This is the driven spur gear between a small servo motor and the pinion shaft that rolls a robot's forearm. Heights count outward from the face of the shaft's bearing. The shaft end is 14 mm round with a flat 6 from its axis; it ends at 6.5 and has an M6 thread. The gear must also press on the bearing's inner ring, which is 28.2 across, and stay off the outer ring. A plate round the shaft, with a 33 mm hole, fills the height to 4, and its screw heads reach 6.2. A cover lies at 16. The driving gear has 28 teeth of module 1, its axis 39 away, with teeth from 6.5 to 17.5. The nearest wall is 27.5 from the shaft's axis. Motor torque is 1.27 N·m steady and 3.2 at peaks, at up to 6,100 rpm, in grease. Volume: 1,500 a year.

A centre distance of 39 mm with 28 teeth on the driver leaves 50 teeth here. The tip diameter is 52, which clears the nearest wall by 1.5.

The rim has to stand above the plate's screw heads while something still reaches the bearing. So a hub 27 in diameter and 7 long passes through the plate's hole, and the 8 mm rim starts at 7. The shaft ends 0.5 short of the hub's upper face, so one M6 screw clamps gear and inner ring together. Its head and 18 mm washer sink into a 19 mm recess in the rim and stay 1 below the cover. A broached flat carries the torque.

At peak the teeth see 3.2 / 0.014 = 229 N, about 229 / (8 × 0.41) = 70 MPa at the root. Strength is ample and wear decides, so 42CrMo4 bar is turned and hobbed, its teeth are induction hardened, and it is blackened.

The part in build123d (millimetres):

```python
"""Roll gear. z = 0 is the rim's lower face, 7 out from the bearing's face, and +z points outward. Its end screw clamps it against the bearing's inner ring."""

import math
from build123d import *

WAYS = {"+Z": Plane.XY, "-Z": Plane((0, 0, 0), (-1, 0, 0), (0, 0, -1)), "-Y": Plane.XZ, "+Y": Plane((0, 0, 0), (-1, 0, 0), (0, 1, 0)),
        "+X": Plane.YZ, "-X": Plane((0, 0, 0), (0, -1, 0), (-1, 0, 0))}


def sign(way):
    return 1 if way[0] == "+" else -1


def hand(way):
    """-1 where u runs to the left for someone who looks at that face."""
    return -1 if way in ("-Z", "+Y", "-X") else 1


def polar(radius, angle, at=(0, 0)):
    return at[0] + radius * math.cos(math.radians(angle)), at[1] + radius * math.sin(math.radians(angle))


def rounded(corners):
    """The outline of a polygon whose corners (u, v, radius) are rounded."""
    outline = []
    for a, (u, v, r), b in zip(corners[-1:] + corners, corners, corners[1:] + corners):
        before, after = math.atan2(v - a[1], u - a[0]), math.atan2(b[1] - v, b[0] - u)
        turn = (after - before + math.pi) % math.tau - math.pi
        r = math.copysign(r, turn)
        outline.append((*polar(r / math.cos(turn / 2), math.degrees(before + turn / 2) + 90, (u, v)), r))
    return outline


def arcs(outline):
    """Start, middle and end of each arc of an outline; straight lines join them."""
    normals = [math.degrees(math.atan2(b[1] - a[1], b[0] - a[0]) + math.asin((a[2] - b[2]) / math.dist(a[:2], b[:2]))) - 90
               for a, b in zip(outline, outline[1:] + outline)]
    found = []
    for (u, v, r), start, end in zip(outline, normals[-1:] + normals, normals):
        sweep = (end - start) % 360 if r > 0 else -((start - end) % 360)
        found.append([polar(r, start + sweep * share, (u, v)) for share in (0, 0.5, 1)])
    return found


SPUR_MODULE, BACKLASH, ROLL_TEETH, ROLL_GEAR_W = 1, 0.06, (28, 50), 8
ROLL_GEAR_BORE, ROLL_GEAR_FLAT, ROLL_GEAR_HUB = 14, 6, 7
PULLEY_BORE = 10
PULLEY_FLAT = 4


def at(way, level, spot=(0, 0), turn=0):
    """The place on a face, with z along its way and x at the angle turn from u."""
    return WAYS[way].location * Pos(hand(way) * spot[0], spot[1], sign(way) * level) * Rot(0, 0, turn if hand(way) > 0 else 180 - turn)


def upright(way, level, spot=(0, 0)):
    """The place on a face, with z along its way and y along v."""
    return at(way, level, spot, 0 if hand(way) > 0 else 180)


def figure(outline):
    """The sketch face inside an outline."""
    if len(outline) == 1:
        return Face(Wire.make_circle(outline[0][2], Plane((*outline[0][:2], 0))))
    lines, found = [], arcs(outline)
    for (start, middle, end), following in zip(found, found[1:] + found):
        if math.dist(start, middle) > 1e-5:
            lines.append(Edge.make_three_point_arc(start, middle, end))
        if math.dist(end, following[0]) > 1e-5:
            lines.append(Edge.make_line(end, following[0]))
    return Face(Wire(lines))


def spun(axis, profile, centre=(0, 0)):
    """A half section of (radius, place along the axis) or (radius, place, corner radius), revolved."""
    corners = [(*corner, 0)[:3] for corner in profile]
    with BuildPart() as part:
        with BuildSketch(Plane.XZ):
            add(figure(rounded(corners)))
        revolve(axis=Axis.Z)
    return part.solid().transform_shape(Matrix(upright("+" + axis, 0, centre).wrapped.Transformation()))


def rod(axis, d, start, end, centre=(0, 0)):
    return upright("+" + axis, min(start, end), centre) * Solid.make_cylinder(d / 2, abs(end - start))


def brick(x0, x1, y0, y1, z0, z1):
    return Solid.make_box(x1 - x0, y1 - y0, z1 - z0, Plane((x0, y0, z0)))


def chamfered(profile):
    """A turned half section in which a third number chamfers that corner."""
    points = []
    for before, (r, h, *size), after in zip(profile[-1:] + profile, profile, profile[1:] + profile):
        for other in (before, after) if size else ():
            share = size[0] / math.dist((r, h), other[:2])
            points.append((r + (other[0] - r) * share, h + (other[1] - h) * share))
        points += [] if size else [(r, h)]
    return points


def cut(*solids):
    add(list(solids), mode=Mode.SUBTRACT)


def flank(module, teeth, backlash, top=1.3):
    """Points (radius, half angle of the tooth gap) up a 20 degree involute, from the root to above the tip."""
    pitch, pressure = module * teeth / 2, math.radians(20)
    base, root = pitch * math.cos(pressure), pitch - 1.25 * module
    involute = lambda r: math.tan(math.acos(min(base / r, 1))) - math.acos(min(base / r, 1))
    low = max(base, root + 0.2 * module)
    radii = [root] + [low + (pitch + top * module - low) * k / 2 for k in range(3)]
    return [(r, (math.pi * module / 2 + backlash) / (2 * pitch) + involute(r) - involute(pitch)) for r in radii]


def tooth_gap(module, teeth, backlash):
    """The sketch of one tooth gap, on the x axis of its gear."""
    upper = [polar(r, math.degrees(a)) for r, a in flank(module, teeth, backlash)]
    lower = [(x, -y) for x, y in upper]
    with BuildSketch() as gap:
        with BuildLine():
            Polyline(upper[1], upper[0], lower[0], lower[1])
            ThreePointArc(*lower[1:])
            Line(lower[-1], upper[-1])
            ThreePointArc(*upper[1:])
        make_face()
    return gap.face()


def spur_gaps(teeth, start, width, module=SPUR_MODULE):
    """The gaps of a gear about z that has a tooth on x."""
    gap = Solid.extrude(Pos(0, 0, start) * tooth_gap(module, teeth, BACKLASH), (0, 0, width))
    return [Rot(0, 0, (k + 0.5) * 360 / teeth) * gap for k in range(teeth)]


MOTOR_GEAR_R, ROLL_GEAR_R = (SPUR_MODULE * (teeth / 2 + 1) for teeth in ROLL_TEETH)
ROLL_GEAR = chamfered([(ROLL_GEAR_FLAT, -ROLL_GEAR_HUB), (13.5, -ROLL_GEAR_HUB, 0.5), (13.5, 0, 0.8), (ROLL_GEAR_R, 0), (ROLL_GEAR_R, ROLL_GEAR_W),
                       (9.5, ROLL_GEAR_W, 0.5), (9.5, 0), (ROLL_GEAR_FLAT, 0)])


def flatted(start, end, play=0, d=PULLEY_BORE, flat=PULLEY_FLAT):
    """The round with one flat that drives a pulley or a gear."""
    return rod("Z", d - play, start, end) - brick(flat, d, -d, d, start, end)


with BuildPart() as gear:
    add(spun("Z", ROLL_GEAR))
    cut(flatted(-ROLL_GEAR_HUB, 0, 0, ROLL_GEAR_BORE, ROLL_GEAR_FLAT), *spur_gaps(ROLL_TEETH[1], 0, ROLL_GEAR_W))

result = gear.part
```
